Equipment in a 42 U cabinet is screwed to four upright rails, which together carry 500 kg. Their front faces follow EIA-310: three 9.5 mm square holes per 44.45 mm unit, in columns 465.1 mm apart, with at least 450 mm clear between left and right. Each rail bolts with M6 flange bolts, 14.2 mm across the flange, to cage nuts in three level beams, whose faces lie 255.5 mm from the cabinet's centre plane. The nuts' wings stand 0.65 mm proud of those faces, 10.6 mm long in depth and 6.5 mm high. Measured from the rail's middle, the beams are at 825.5 mm below, 85 mm above and 825.5 mm above, and the screws sit 25 mm behind the rail's face. The frame leaves at least 936 mm above and below the middle. Each screw takes about 410 N. The yearly need is 12,000, and one part should serve both left and right.

An angle is enough here: one leg carries the equipment, the other lies flat on the beams. I use 2 mm DC01, punched and folded. The front leg ends 225.7 mm from the centre plane, so 451.4 mm stays clear and about 2 mm of steel is left beside the square holes. They are punched at 9.6 mm, to allow for the powder coat. At 1,869 mm the rail just holds all 126 holes and fits between the frame's ties.

The side leg is 45 mm deep. Its slots are 19 mm long in depth, which lets the rails be lined up, and 9 mm high, so they clear the cage nuts' wings and the leg lies flat. A fourth slot, 85 mm below the middle, has no beam behind it as hung; it comes into use when the rail is turned upside down for the other side. That makes one part number do for all four places. The weight hangs on the clamping of the screws, so their tightness matters.

The model, in FreeCAD:

```python
"""Rail, as hung on the left seen from its front.

The front face lies on z = 0, and y runs up from the rail's middle.
x = 0 is the face on the beams, 255.5 mm from the cabinet's centre plane, and x grows toward that plane.
"""

import FreeCAD as App
import Part
from FreeCAD import Vector

BEND_R = 2  # inside radius, or the thickness if that is more
DOOR_H = 1868
DOOR_D = 19
DOOR_GAP = 4
HEAD_GAP = 3.5
BUSH_T = 2
TOP_W = 600
CABINET_T = 1.5
WIDTH = TOP_W - 2 * CABINET_T  # over posts and side panels
CASTOR_H = 70
BASE_H = 38
TOP_FACE = 30
TOP_SIDE = 43
DOOR_Z = CASTOR_H + BASE_H + BUSH_T + DOOR_H / 2
ROOF_Z = DOOR_Z + DOOR_H / 2 + HEAD_GAP + TOP_FACE
GRIP = DOOR_D + DOOR_GAP + CABINET_T  # from an outer face to the face that a cam bears on
PANEL_H = ROOF_Z - TOP_SIDE - 2 - CASTOR_H
POST_D = GRIP - CABINET_T
LOCK = dict(cam=40)
LOCK_Z = CASTOR_H + PANEL_H - 36
LOCK_LAP = 8
BEAM_CROWN = 30
BEAM_BRIM = 14
BEAM_D = 20
BEAM_REACH = LOCK_Z - LOCK["cam"] + LOCK_LAP - BEAM_BRIM - BEAM_CROWN / 2 - DOOR_Z
BEAM_Y = (-BEAM_REACH, 85, BEAM_REACH)  # from the rail's middle, which is level with the door's
UNITS, U, U_HOLES, CAGE, RAIL_COLUMNS, RAIL_CLEAR = 42, 44.45, (-15.875, 0, 15.875), 9.6, 465.1, 451.4
RAIL_L, RAIL_T, RAIL_LEG, RAIL_SCREW, RAIL_SLOT = 1869, 2, 45, 25, (19, 9)
RAIL_X = WIDTH / 2 - POST_D - BEAM_D


def bend_r(t):
    return max(BEND_R, t)


def nearest_edge(shape, point):
    return min(shape.Edges, key=lambda e: e.CenterOfMass.distanceToPoint(point))


t = RAIL_T
flange = RAIL_X - RAIL_CLEAR / 2
profile = [(0, 0), (flange, 0), (flange, -t), (t, -t), (t, -RAIL_LEG), (0, -RAIL_LEG), (0, 0)]
outline = Part.makePolygon([Vector(x, -RAIL_L / 2, z) for x, z in profile])
rail = Part.Face(outline).extrude(Vector(0, RAIL_L, 0))
rail = rail.makeFillet(bend_r(t) + t, [nearest_edge(rail, Vector(0, 0, 0))])
rail = rail.makeFillet(bend_r(t), [nearest_edge(rail, Vector(t, 0, -t))])

cages = [
    Part.makeBox(
        CAGE,
        CAGE,
        t,
        Vector(
            RAIL_X - RAIL_COLUMNS / 2 - CAGE / 2,
            y + (i - (UNITS - 1) / 2) * U - CAGE / 2,
            -t,
        ),
    )
    for i in range(UNITS)
    for y in U_HOLES
]
slots = [
    Part.makeBox(
        2 * t,
        RAIL_SLOT[1],
        RAIL_SLOT[0],
        Vector(-t, y - RAIL_SLOT[1] / 2, -RAIL_SCREW - RAIL_SLOT[0] / 2),
    )
    for y in (*BEAM_Y, -BEAM_Y[1])
]

result = rail.cut(cages).cut(slots)
Part.show(result)
```
